Design the outlet of a hand-cranked blower, the part that is held to the embers. Its mouth can reach 250 °C, while the ABS behind it softens near 95 °C.

Zero is the blower's neck face. An ABS spout, split lengthwise into two halves, stands out 16.5 mm from it, 22.91 mm across with an eased front edge and a 20 mm throat. Your part goes over the spout and should hold its halves together. It stops 1.5 mm from the face, against the lip of a trim ring, which covers it up to 9.5 mm. Two sprung studs, 2.8 mm wide, stand 0.35 mm proud of the spout on opposite sides, 5 mm from the face.

At least 50 mm must be bare in front of the ring. People lean on the mouth with 30 N sideways and pull with 20 N. Dew and ash are normal. 200,000 a year.

Heat settles the material. A thin tube sheds heat along its length; in 0.5 mm stainless, with 10 W/m²K on each face, the rise dies away over about 20 mm. The spout ends 51 mm behind the mouth, so at 250 °C it should see some 56 °C, to be confirmed by test. Aluminium of the same wall would bring about 200 °C there.

Stock 15/16 inch welded tube in stainless 304, 23.81 mm outside with a 0.5 mm wall, has a 22.81 mm bore. That is 0.1 mm tight on the spout, so it hoops the halves. It is sawn to 66 mm: 8 mm under the ring and 58 mm bare.

Two 3 mm holes, 3.5 mm from the rear end, take the studs and hold the tube against the pull. Leaning on the mouth gives 30 × 51 = 1,530 N mm at the spout's end, only about 7 MPa in the tube. Edges are deburred and the outside polished.

The model, in CadQuery:

```python
"""Nozzle. Z runs from its rear end, 1.5 mm in front of the neck face, to the mouth. TUBE_X and CATCH_X count from the fan's axis, 52.5 mm behind that face."""

import cadquery as cq

TUBE_D, TUBE_WALL, TUBE_L, TUBE_X = 23.812, 0.5, 66, 54  # stock 15/16 inch tube
CATCH_X = 57.5
CATCH_HOLE_D = 3
TUBE_BORE_R = TUBE_D / 2 - TUBE_WALL

tube = cq.Workplane("XY").circle(TUBE_D / 2).circle(TUBE_BORE_R).extrude(TUBE_L)
catch_hole = (
    cq.Workplane("YZ", origin=(0, 0, CATCH_X - TUBE_X))
    .circle(CATCH_HOLE_D / 2)
    .extrude(TUBE_D, both=True)
)

result = tube.cut(catch_hole)
```
